Chips from a drilling hood leave the machine through its deck. This fitting joins the hood's hose, above the deck, to the shop extractor's hose below.

- Deck: steel, 25 mm thick, with a plain 34 mm round hole.
- Hoses: both end in rubber cuffs for a 32 mm stub, which grip over 25 mm and are closed by a hose clip.
- The upper hose follows the hood through a stroke of 190 mm and tugs at the fitting on every cycle. It must neither work loose nor drop through.
- Dry steel chips pass through in an air stream; the passage should have no step on which they can collect.
- It is fitted from above, once the deck is finished.
- 12 a year, one for each machine.

The fitting is a tube with a stub at each end and a seat between them. For twelve a year I turn it from thick-walled aluminium tube in two chuckings.

The seat is 34.07 mm in a 34 mm hole. This press fit holds against the hose's tugging without screws, which would need threads in the deck. The lower stub, at 32 mm, drops freely through the hole, and a 3 mm cone then leads the seat in. A flange 40 mm across and 4 mm thick stops it on the deck and keeps it from falling through.

Above the flange the stub is 32 mm long, below the deck 35 mm. Both exceed the 25 mm that a cuff grips, and their ends are chamfered so that the rubber slides on.

The bore is 25 mm, with no step inside. It leaves a 3.5 mm wall under the hose clips. But the upper stub ends inside a 32 mm cuff, and with a straight bore its end would be a ledge 3.5 mm wide all round, on which falling chips can collect. So the top 10 mm of the bore opens in a cone from 25 to 30 mm, and the chamfer outside that end is 0.5 mm, against 1.5 mm at the lower end, which leaves a rim of only 1 mm. The upper clip sits below the cone, on the full wall.

The model, in CadQuery:

```python
"""Extractor spigot. Passes through the deck: the hood's hose above, the extractor's below."""

import cadquery as cq

DECK_T = 25
C05, C15 = 0.5, 1.5

HOSE_D = 32
SPIGOT_SEAT = 34

seat, bore = SPIGOT_SEAT + 0.07, 25
mouth, flare_l = 30, 10  # the bore opens upward, so that no chips collect on the stub's end
spigot = (
    cq.Workplane("XZ")
    .polyline([
        (bore / 2, -60),
        (HOSE_D / 2, -60),
        (HOSE_D / 2, -DECK_T),
        (seat / 2, 3 - DECK_T),
        (seat / 2, 0),
        (40 / 2, 0),
        (40 / 2, 4),
        (HOSE_D / 2, 4),
        (HOSE_D / 2, 36),
        (mouth / 2, 36),
        (bore / 2, 36 - flare_l),
    ])
    .close()
    .revolve(360, (0, 0, 0), (0, 1, 0))
    .faces("<Z")
    .edges(cq.selectors.RadiusNthSelector(-1))
    .chamfer(C15)
    .faces(">Z")
    .edges(cq.selectors.RadiusNthSelector(-1))
    .chamfer(C05)
)

result = spigot
```
